- Carries a water turbine's torque to both front wheels of a pool cleaner, at about 570 rpm, under water.
- Datum: the middle of its length; both sides are alike except for the turbine.
- Ball bearings, 10 mm bore, from 79 to 85 mm each side.
- Each wheel has an internal gear ring: 190 teeth, module 0.8, 20°, profile shift 0.25, axis 72 mm away, its teeth thinned by 0.2 mm. They reach from 97.4 to 108.5 mm, where a wall closes them.
- The turbine's hub has a 10.05 mm bore and is held by a 3 mm cross pin at 47.5 mm on one side.
- The shaft may drift 0.8 mm endwise either way.
- Torque: 0.016 N m running and 0.068 stalled, which one wheel may take alone.
- Chlorinated or salt water with grit, for 1,800 hours.
- 15,000 a year.

The 72 mm centres and the 76 mm pitch radius of the rings leave a pinion of 4 mm pitch radius: ten teeth. With the rings' profile shift of 0.25 their tips come to exactly 10 mm, the bearings' bore. The teeth can therefore be cut into the bar itself, with no pinions to fix, and the bearings slide on over them.

The shaft is 214 mm long with 8 mm of teeth at each end. After 0.8 mm of drift it still clears the ring's end wall by 0.7 mm. Behind the teeth a neck, 6.3 mm across and just under their roots, lets the hob run out.

At stall one pinion takes 0.068 / 0.004 = 17 N. That bends the neck's inner end to about 10 MPa, which is little for steel.

It is turned from bright 316 bar, hobbed, drilled for the pin and passivated. 316 stands the chlorine and salt.

The part in CadQuery (millimetres):

```python
"""Drive shaft."""

from math import acos, cos, pi, radians, sin, tan
import cadquery as cq

MODULE = 0.8
PINION_TEETH = 10
SHIFT = 0.25
PRESSURE_ANGLE = 20
PINION_R = MODULE * PINION_TEETH / 2
PINION_BACKLASH = 0.05
SHAFT_D, SHAFT_HALF, PINION_W, NECK_D, NECK_L = 10, 107, 8, 6.3, 10.5
TURBINE_Y = 32
PIN_D = 3
PIN_AT = 15.5


def pinion_gap():
    """The room between two teeth of the pinion."""
    angle = radians(PRESSURE_ANGLE)
    base, root = PINION_R * cos(angle), PINION_R - (1.25 - SHIFT) * MODULE
    half = (MODULE * (pi / 2 + 2 * SHIFT * tan(angle)) - PINION_BACKLASH) / (2 * PINION_R) + tan(angle) - angle
    radii = [base + (SHAFT_D / 2 + 0.15 - base) * k / 4 for k in range(5)]
    turns = [pi / PINION_TEETH - half + tan(acos(min(base / r, 1))) - acos(min(base / r, 1)) for r in radii]
    flank = [(r * cos(t), r * sin(t)) for r, t in zip(radii, turns)]
    other = [(x, -y) for x, y in flank]
    return (
        cq.Workplane("XY")
        .moveTo(root, flank[0][1] * 0.9)
        .lineTo(*flank[0])
        .spline(flank[1:], includeCurrent=True)
        .lineTo(SHAFT_D / 2 + 1, 0)
        .lineTo(*other[-1])
        .spline(other[-2::-1], includeCurrent=True)
        .lineTo(root, other[0][1] * 0.9)
        .close()
        .extrude(PINION_W)
    )


SHAFT_CHAMFER = 0.5

r, neck = SHAFT_D / 2, SHAFT_HALF - PINION_W
gap = pinion_gap()
end = [(r, neck - NECK_L), (NECK_D / 2, neck - NECK_L), (NECK_D / 2, neck), (r, neck), (r, SHAFT_HALF - SHAFT_CHAMFER), (r - SHAFT_CHAMFER, SHAFT_HALF), (0, SHAFT_HALF)]
shaft = (
    cq.Workplane("XZ")
    .polyline([(x, -z) for x, z in end[::-1]] + end)
    .close()
    .revolve(360, (0, 0, 0), (0, 1, 0))
)
for z in (neck, -SHAFT_HALF):
    for k in range(PINION_TEETH):
        turn = (k + 0.5) * 360 / PINION_TEETH
        shaft = shaft.cut(gap.rotate((0, 0, 0), (0, 0, 1), turn).translate((0, 0, z)))

pin_hole = cq.Workplane("XZ").center(0, TURBINE_Y + PIN_AT).circle(PIN_D / 2).extrude(SHAFT_D, both=True)

result = shaft.cut(pin_hole)
```
